A rectangular steel tube, 100 x 60 x 5 mm with 10 mm outer corner radii, ties the suction frame of a glass loader together and also serves as its vacuum reserve. Both ends have to be closed for good. Inside there is 0.8 bar of vacuum, which must last several minutes without the pump, so the closure may not leak. The frame is welded and then painted, and works indoors. Design the end closure; 100 are needed a year.

Air-tightness matters more than strength, so the closure is one plain plate without holes, welded all round the tube's end.

It is cut by laser from 4 mm S235, 100 x 60 mm with 10 mm corner radii. That repeats the tube's outline, so the seam follows one continuous line round the corners and nothing sticks out past the tube.

The vacuum acts on an opening of 90 x 50 mm. At 0.08 MPa and with its edges held by the weld, the plate sees about 0.5 x 0.08 x 50² / 4² = 6 MPa. Thinner sheet would bear that too, but 4 mm is close to the tube's 5 mm wall, so both edges melt evenly in the seam.

The part in CadQuery (millimetres):

```python
"""Cup tie cap."""

import cadquery as cq

CAP_T = 4
CUP_TIE = (100, 60, 5)


def corner_radius(wall):
    return wall * (1.5 if wall >= 8 else 2)


length, width, wall = CUP_TIE

result = (
    cq.Workplane("XY")
    .box(length, width, CAP_T, centered=(True, True, False))
    .edges("|Z")
    .fillet(corner_radius(wall))
)
```
